- Returns a quarter-turn air actuator when the air is cut. It must give at least 2.2 N·m at rest, and no more than 3.3 N·m after the arbor has wound it 90° further, anticlockwise from above, or the air cannot finish its stroke.
- Datum: shaft axis, and z = 0 on the plate that the spring stands on.
- Height: a cover's ribs begin at z = 14.3.
- Inside: an arbor of 14 mm diameter, with a hook slot 3 mm deep, from 1.1 to 2.6 mm off centre.
- Outside: a drum of 47.2 mm bore. A curved shoe, 3 mm thick and 50° long, with outer radius 22.5 mm and centred 225° anticlockwise from the slot at rest, clamps the outer end against the drum. Its M4 screw passes at z = 6.5.
- The spring is wound before the drum slides over it.
- Greased, −20 to +80 °C, 500,000 strokes, 5,000 a year.

Two torques 90° apart leave little room for rise, so the spring must be soft and wound far ahead. The height allows a strip 14 mm wide, and the gap between shoe and drum takes 1.1 mm.

With 715 mm active, the rate is 206,000 × 1.55 / 715 = 0.45 N·m a radian. Wound 310° at rest it gives about 2.45 N·m, and 3.15 N·m at full stroke. The stress is 6 × 3,150 / (14 × 1.1²) = 1,120 MPa, so the strip is coiled soft, then hardened, tumbled and preset by overwinding.

The first half turn lies on the arbor, so the inner hook only pulls. The outer end wraps round the shoe's end, and a 4.5 mm hole passes the screw.

The coils stand closer on the shoe's side than opposite, because the shoe takes room there. The last turn stands clear of the drum and meets it only at the shoe, which lets the drum slide over the wound spring.

The model, in build123d:

```python
"""Clock spring. Drawn as it sits at rest, wound to its preload. The first half turn grips the arbor, so that the inner hook only pulls"""

import math
from build123d import *

CLEARANCE = {2.5: 2.7, 3: 3.4, 4: 4.5}
DRUM_BORE_R = 23.6
ANCHOR_D = 4
ANCHOR_Z = 30.8
STRIP_W = 14.0
STRIP_T = 1.1
COILS, CLOSE_PITCH, OPEN_PITCH = 8, 1.42, 2.0  # on the shoe's side and on the far side
WALL_GAP = 0.3  # the last turn is so much smaller than the drum
HOOK_R, HOOK_LEG = 1.65, 1.8  # inner hook
TAIL_LEG, TAIL_PLAY = 2.5, 0.2  # outer hook, round the shoe's end
EYE_ANGLE = 225
SHOE_ANGLE = 50
SHOE_T = 3.0
KEEPER_Z = 23.5
KEEPER_T = 0.8
ARBOR_D = 14.0


def sin(degrees):
    return math.sin(math.radians(degrees))


def cos(degrees):
    return math.cos(math.radians(degrees))


def polar(radius, angle):
    return (radius * cos(angle), radius * sin(angle))


SPRING_Z = KEEPER_Z + KEEPER_T
INNER_COIL_R = (ARBOR_D + STRIP_T) / 2
OUTER_COIL_R = DRUM_BORE_R - STRIP_T / 2
HOOK_X = INNER_COIL_R - HOOK_R
TAIL_HOOK_R = (SHOE_T + STRIP_T + TAIL_PLAY) / 2


def spring_arcs():
    """The strip's middle line, clockwise from hook to hook: (centre, radius, start angle, sweep).
    Half a turn lies on the arbor; then come half turns that stand close under the shoe and open on the far side.
    The last turn keeps off the drum and meets it only at the shoe, so that the wound spring slides into the cover."""
    mouth, end = EYE_ANGLE + SHOE_ANGLE / 2, EYE_ANGLE - SHOE_ANGLE / 2
    arcs = [((HOOK_X, 0), HOOK_R, 90, 90), ((0, 0), INNER_COIL_R, 0, 180)]
    for k in range(2 * COILS - 2):
        close, far = INNER_COIL_R + (k + 1) // 2 * CLOSE_PITCH, OUTER_COIL_R - (COILS - 1 - k // 2) * OPEN_PITCH
        arcs.append((((far - close) / 2, 0), (far + close) / 2, 180 * (k + 1), 180))
    (x, y), room = polar(WALL_GAP, mouth), OUTER_COIL_R - WALL_GAP - close
    shift = (room**2 - WALL_GAP**2) / (2 * (room - x))
    blend = math.degrees(math.atan2(-y, shift - x))
    arcs += [((shift, 0), close + shift, 180, 180 - blend), ((x, y), OUTER_COIL_R - WALL_GAP, blend, 360 + blend - mouth)]
    return arcs + [((0, 0), OUTER_COIL_R, mouth, SHOE_ANGLE), (polar(OUTER_COIL_R - TAIL_HOOK_R, end), TAIL_HOOK_R, end, 180)]


with BuildPart() as spring:
    with BuildSketch():
        with BuildLine():
            ends = []
            for shift in (-STRIP_T / 2, STRIP_T / 2):
                leg = Line((HOOK_X - HOOK_LEG, HOOK_R + shift), (HOOK_X, HOOK_R + shift))
                for centre, r, start, sweep_angle in spring_arcs():
                    arc = CenterArc(centre, r + shift, start, -sweep_angle)
                tail = PolarLine(arc @ 1, TAIL_LEG, start + 90)
                ends.append((leg @ 0, tail @ 1))
            for a, b in zip(*ends):
                Line(a, b)
        make_face()
    extrude(amount=STRIP_W)
    with Locations(Plane((*polar(OUTER_COIL_R, EYE_ANGLE), ANCHOR_Z - SPRING_Z), z_dir=(*polar(1, EYE_ANGLE), 0))):
        Hole(CLEARANCE[ANCHOR_D] / 2, STRIP_T)

result = spring.part
```
